Background: a power module sheds 265 W into a heat sink through this part, which also carries the module's other pieces.

Requirements, in mm from the part's centre:
- Two M5 screws at (±46.5, 0) clamp it, each with 6,000 N. The force arrives through a steel ring 10.6 across on the top face.
- A tubular steel tail, 7.2 outside and 5.5 inside, passes through at each screw. It is flared from below by less than a tenth of its diameter and must not touch the sink.
- A ceramic substrate is soldered to the middle of the top face over 68 x 30. On cooling it bends the part hollow towards the sink by 0.2 to 0.38 between the screws. The part must still touch the sink under the chips.
- Frame skirts stand 40.6 apart along the long sides. The frame is 107.5 long.
- Mass: at most 125 g.
- Quantity: 200,000 a year.

Heat decides the material: ETP copper, nickel plated for soldering and against tarnish. At this volume it is pierced, countersunk and blanked from strip, then rolled.

The outline is 106.5 x 40 with 2 mm corners, 0.3 clear of each skirt. At 3 mm thick it weighs about 112 g; 4 mm would pass the limit. The copper under each ring carries 6,000 / 45.2 = 133 MPa.

The underside is convex. The middle 70 mm follows a 2,500 mm radius, and the ends run straight at 0.8°, which gives 0.4 mm between the screws. Soldering takes out 0.2 to 0.38 of that, so a slight bulge towards the sink remains.

The holes are 7.4, which leaves 0.1 round the tail. From below they are countersunk at 82° to 8.4. A tail flared to about 7.9 then beds on the cone while its end is still 0.3 above the sink.

The part in build123d (millimetres):

```python
"""Baseplate."""

from math import cos, radians, tan
from build123d import *

PLATE_T = 3
PLAY = 0.2
PLATE_L, PLATE_W, PLATE_R = 106.5, 40, 2  # corner radius
BOW_R, BOW_ANGLE = 2500, 0.8  # an arc as long as the substrate, and the slope of the straight ends
SCREW_PITCH = 93
SINK_D, SINK_ANGLE = 8.4, 82
TAIL_D = 7.2


def level(z):
    return Plane.XY.offset(z)


def down_from(z):
    return -level(z)


SCREWS = [Rot(Z=turn) * Pos(SCREW_PITCH / 2, 0) for turn in (0, 180)]


def sink_radius(z):
    """The countersink's radius so far above the baseplate's underside."""
    return SINK_D / 2 - z * tan(radians(SINK_ANGLE / 2))


slope = radians(BOW_ANGLE)
apex = PLATE_T + BOW_R - BOW_R / cos(slope)  # where the top faces of the straight ends would meet
with BuildPart() as plate:
    with BuildSketch(Plane.XZ):
        with BuildLine():
            ends = []
            for depth in 0, PLATE_T:
                corners = [(x, apex - depth / cos(slope) + abs(x) * tan(slope)) for x in (-PLATE_L, 0, PLATE_L)]
                FilletPolyline(*corners, radius=BOW_R + depth)
                ends.append(corners[::2])
            for end in zip(*ends):
                Line(*end)
        make_face()
    extrude(amount=PLATE_W, both=True)
    with BuildSketch(level(-PLATE_T)):
        RectangleRounded(PLATE_L, PLATE_W, PLATE_R)
    extrude(amount=3 * PLATE_T, mode=Mode.INTERSECT)
    with Locations(down_from(apex - PLATE_T + SCREW_PITCH / 2 * tan(slope) - PLAY)), Locations(*SCREWS):
        CounterSinkHole((TAIL_D + PLAY) / 2, sink_radius(-PLAY), counter_sink_angle=SINK_ANGLE)

result = plate.part
```
